Halfway up a robot's mast, four cameras look out through a dark band. I need the shelf they stand on; it also holds the covers below.

Everything is centred on the mast's column, an aluminium tube 90 mm in outside diameter that passes through the shelf. The band slips down round the shelf: its inside is a rounded square of 308 with 76 mm corners. Each camera bracket has two M4 screws, 94 out from the centre and 13 either side of the camera's axis, one bracket facing each way. The two halves of the cover hang from four 3.5 mm screws that come down through the shelf at ±62 fore and aft, ±143 across.

The cameras weigh next to nothing, but someone will lean on the cover: allow 100 N at one screw. 50 a year, indoors.

A flat plate does all of this, so it is one laser-cut piece of 6061-T6, drilled and tapped, and welded to the column.

The outline is a rounded square of 307 with 75.5 mm corners. That leaves 0.5 mm all round, so the plate centres the band without gripping it. The middle hole is 90.2 mm, close enough to centre the plate on the tube, but not to square it: in 5 mm of thickness that play allows a tilt of about 1.8°, nearly 5 mm at the plate's edge. A fixture must hold the plate square to the tube while it is welded.

Thickness is 5 mm, which gives the M4 camera threads about seven turns. With 100 N at a cover screw, 98 mm out from the tube's side, a strip as wide as the tube sees 9.8 N m and about 26 MPa, low enough even for metal softened by the weld.

The cover screws get 4.5 mm clearance holes. Four 70 mm holes in the corners miss all the screws and take out 0.2 kg.

CAD program (CadQuery, mm):

```python
"""Ring plate."""

import cadquery as cq

WALL = 3  # formed panels and printed covers
CLEAR = {3: 3.4, 4: 4.5, 5: 5.5, 6: 6.6, 8: 9}
MAST_HALF = 158
MAST_R = 80
COLUMN_D = 90
RING_T = 5
CAMERA_R = 116

CAMERA_HOLE_X = CAMERA_R - 22
CAMERA_HOLE_Y = 13

side = 2 * (MAST_HALF - WALL - 1.5)

result = (
    cq.Workplane("XY")
    .rect(side, side)
    .extrude(RING_T)
    .edges("|Z")
    .fillet(MAST_R - WALL - 1.5)
    .faces(">Z")
    .workplane(origin=(0, 0, 0))
    .hole(COLUMN_D + 0.2)
    .polarArray(118, 45, 360, 4)
    .hole(70)
    .rarray(124, 286, 2, 2)
    .hole(CLEAR[4])
    .rarray(2 * CAMERA_HOLE_X, 2 * CAMERA_HOLE_Y, 2, 2)
    .hole(4)
    .rarray(2 * CAMERA_HOLE_Y, 2 * CAMERA_HOLE_X, 2, 2)
    .hole(4)
)
```
